The back of a control arm's hollow link needs a lid that comes off for service, 150 a year, in a dry cabin. The link's flat back has the outline of two 39 mm discs, 89 mm apart, joined by a 30 mm beam with 3.2 mm fillets, and midway between them a wiring bay of 44 x 26 mm with 3.2 mm corners. Measured along the link from the first disc's centre, M2 countersunk screws (heads 1.24 mm deep) go in at 19 and 70 mm, 10.5 mm to either side of the centre line; round each disc's centre, screw heads stand 0.7 mm proud of the back, out to 10.6 mm radius. The arm's load runs through the link, so this piece only has to withstand handling.

Handling is the only load, so thickness follows from the screws: 1.8 mm holds their 1.24 mm heads with metal left below. I mill the lid from 6061-T6. Plain sheet would need a separate locating piece, and it would rock on the proud screw heads.

The outline follows the link's, and a 1.5 mm radius round the outer edge keeps it kind to the hand. Inside, a pad 0.8 mm high enters the wiring bay with 0.1 mm of play all round. It places the lid before the screws go in.

Over each disc a pocket 34 mm across and 1 mm deep clears the screw heads by 0.3 mm and leaves a 0.8 mm skin.

The outside has a shallow panel of 42 x 16 mm, 1 mm deep. It lies wholly over the pad, so 1.6 mm of metal remains there.

CAD program (build123d, mm):

```python
"""Link cover."""

from build123d import *

LINK_LENGTH = 89
BARREL = 39
M2_CLEAR = 2.4
M2_SINK = 4.5
BEAM_WIDTH = 30
BEAM_BLEND = 3.2
COVER = 1.8
COVER_ROUND = 1.5
BAY_LENGTH = 44
BAY_WIDTH = 26
BAY_CORNER = 3.2
COVER_SCREWS = [(x, y) for x in (19, LINK_LENGTH - 19) for y in (-10.5, 10.5)]
COVER_PAD = 0.8
PAD_PLAY = 0.1
COVER_POCKET, COVER_POCKET_DEPTH = 34, 1  # room over the screw heads round each disc's centre
RELIEF_PANEL = (42, 16, 4.5, 1)  # length, width, corner, depth
UP = (Align.CENTER, Align.CENTER, Align.MIN)


def cut(sketch, start, end, plane=Plane.XY):
    """The prism of a sketch between two heights."""
    with BuildPart() as prism:
        with BuildSketch(plane.offset(start)):
            add(sketch)
        extrude(amount=end - start)
    return prism.part


LINK_ENDS = [(0, 0), (LINK_LENGTH, 0)]


def link_outline():
    with BuildSketch() as outline:
        with Locations(*LINK_ENDS):
            Circle(BARREL / 2)
        Rectangle(LINK_LENGTH, BEAM_WIDTH, align=(Align.MIN, Align.CENTER))
        fillet([v for v in outline.vertices() if abs(abs(v.Y) - BEAM_WIDTH / 2) < 0.01], BEAM_BLEND)
    return outline.sketch


def bay_outline(play=0):
    with BuildSketch() as outline:
        with Locations((LINK_LENGTH / 2, 0)):
            RectangleRounded(BAY_LENGTH - 2 * play, BAY_WIDTH - 2 * play, BAY_CORNER - play)
    return outline.sketch


def relief_outline():
    with BuildSketch() as outline:
        with Locations((LINK_LENGTH / 2, 0)):
            RectangleRounded(*RELIEF_PANEL[:3])
    return outline.sketch


with BuildPart() as relief:
    add(cut(relief_outline(), COVER - RELIEF_PANEL[3], 2 * COVER))
    fillet(relief.faces().sort_by(Axis.Z)[0].edges(), RELIEF_PANEL[3])
with BuildPart() as cover:
    extrude(link_outline(), amount=COVER)
    fillet(cover.faces().sort_by(Axis.Z)[-1].edges(), COVER_ROUND)
    extrude(bay_outline(PAD_PLAY), amount=-COVER_PAD)
    add(relief.part, mode=Mode.SUBTRACT)
    with Locations(*LINK_ENDS):
        Cylinder(COVER_POCKET / 2, COVER_POCKET_DEPTH, align=UP, mode=Mode.SUBTRACT)
    with Locations(*[(x, y, COVER) for x, y in COVER_SCREWS]):
        CounterSinkHole(M2_CLEAR / 2, M2_SINK / 2, counter_sink_angle=90)

result = cover.part
```
